This is the upright wall of a robot's lift-off hood, 100 a year. A technician lifts the hood by hand. Datum: the body's middle, y forward, heights from the wall's lower edge.

- It drops over a shelf's upright flanges, 420.2 by 596.2 mm outside. M5 threads in them at height 44: y ±67.5 and ±202.5 on the sides, x 0 and ±115 at the ends. They may be 1 mm out.
- A shoulder, 424 by 600 with 88 corners, sits on top at 140.
- Rear: 22 mm stop button, x 0, height 111.
- Left: 22 mm start button, y −103, and 19 mm key switch, y −48, both at 103; charging plug 37 by 16, y −119, at 66.
- Right: recessed knob in a cup, 50 mm in bore and 54 outside, that ends 2 mm behind the wall, y −100, at 90.
- Both ends: lamp window at 79, six-sided, 122 long, 15 high, flats 63.
- Brackets and studs for the shoulder and lamps are welded inside.

The hood is lifted by hand, so I choose 1.52 mm 5052 aluminium. The ring weighs about 1.1 kg, against 3.1 kg in steel, and it still takes weld studs.

Every opening is cut by laser in one flat strip. The strip is then rolled at four corners to 88 mm and butt welded. At 100 a year this needs no tool, and changing a switch means changing only the cutting file.

Outside it matches the shoulder, 424 by 600. Inside, that leaves 0.4 mm a side over the shelf's flanges, enough to drop on without rattling, and the screws draw the sheet up to them. Their holes are 7 mm, so an M5 screw finds a thread 1 mm out of place, and a 9.5 mm pan head still covers the hole.

The switches get 22.3, 22.2 and 19.2 mm. The charging opening is 43 by 20 mm, so the plug enters with 2 to 3 mm to spare.

The part in FreeCAD (millimetres):

```python
"""Wall. The heights below are from the floor; the part is built with its lower edge, 198 up, at z = 0."""

import FreeCAD as App
import Part
from FreeCAD import Vector

LENGTH, WIDTH, CORNER = 600, 424, 88
WALL_LOW = 198
WALL_TOP = 338
SKIN_T = 1.52
SCREW_Z, SIDE_PITCH, END_PITCH = 242, 135, 115
LENS_L, LENS_FLAT, LENS_H, LENS_Z = 122, 63, 15, 277
STOP_Z, SWITCH_Z, KEY_Y, BUTTON_Y = 309, 301, -48, -103
SOCKET_Y, SOCKET_Z, SOCKET_W, SOCKET_H = -119, 264, 43, 20
STOP_HOLE, BUTTON_HOLE, KEY_HOLE = 22.3, 22.2, 19.2
WALL_HOLE = 7
DISCONNECT_Y = -100
DISCONNECT_Z = 288
CUP_BORE = 50
SIDES = (-1, 1)  # -1 is the left or the rear, 1 the right or the front


def body(inset=0):
    """A block of the wall's height with the body's outline from above, set in by inset."""
    width, length = WIDTH - 2 * inset, LENGTH - 2 * inset
    block = Part.makeBox(width, length, WALL_TOP - WALL_LOW, Vector(-width / 2, -length / 2, 0))
    uprights = [e for e in block.Edges if e.BoundBox.ZLength > 1]
    return block.makeFillet(CORNER - inset, uprights)


def lens_outline(end):
    """The lens opening, drawn on the outside of an end."""
    points = [(LENS_L / 2, 0), (LENS_FLAT / 2, LENS_H / 2), (-LENS_FLAT / 2, LENS_H / 2),
              (-LENS_L / 2, 0), (-LENS_FLAT / 2, -LENS_H / 2), (LENS_FLAT / 2, -LENS_H / 2)]
    corners = [Vector(x, end * LENGTH / 2, LENS_Z - WALL_LOW + z) for x, z in points]
    return Part.Face(Part.makePolygon(corners + corners[:1]))


def side_face(side, y, z):
    """A place on a long side: its point and the direction into the body."""
    return Vector(side * WIDTH / 2, y, z - WALL_LOW), Vector(-side, 0, 0)


def end_face(end, x, z):
    """A place on an end: its point and the direction into the body."""
    return Vector(x, end * LENGTH / 2, z - WALL_LOW), Vector(0, -end, 0)


def wall_screws():
    return ([side_face(s, k * SIDE_PITCH, SCREW_Z) for s in SIDES for k in (-1.5, -0.5, 0.5, 1.5)]
            + [end_face(e, k * END_PITCH, SCREW_Z) for e in SIDES for k in (-1, 0, 1)])


wall = body().cut(body(SKIN_T))

holes = [(place, WALL_HOLE) for place in wall_screws()]
holes += [(side_face(1, DISCONNECT_Y, DISCONNECT_Z), CUP_BORE)]
holes += [(end_face(-1, 0, STOP_Z), STOP_HOLE), (side_face(-1, BUTTON_Y, SWITCH_Z), BUTTON_HOLE), (side_face(-1, KEY_Y, SWITCH_Z), KEY_HOLE)]
cutters = [Part.makeCylinder(diameter / 2, 2 * SKIN_T, point, inward)
           for (point, inward), diameter in holes]

cutters.append(Part.makeBox(2 * SKIN_T, SOCKET_W, SOCKET_H,
                            Vector(-WIDTH / 2, SOCKET_Y - SOCKET_W / 2, SOCKET_Z - WALL_LOW - SOCKET_H / 2)))

for end in SIDES:
    cutters.append(lens_outline(end).extrude(Vector(0, -end * 2 * SKIN_T, 0)))

result = wall.cut(cutters)
Part.show(result)
```
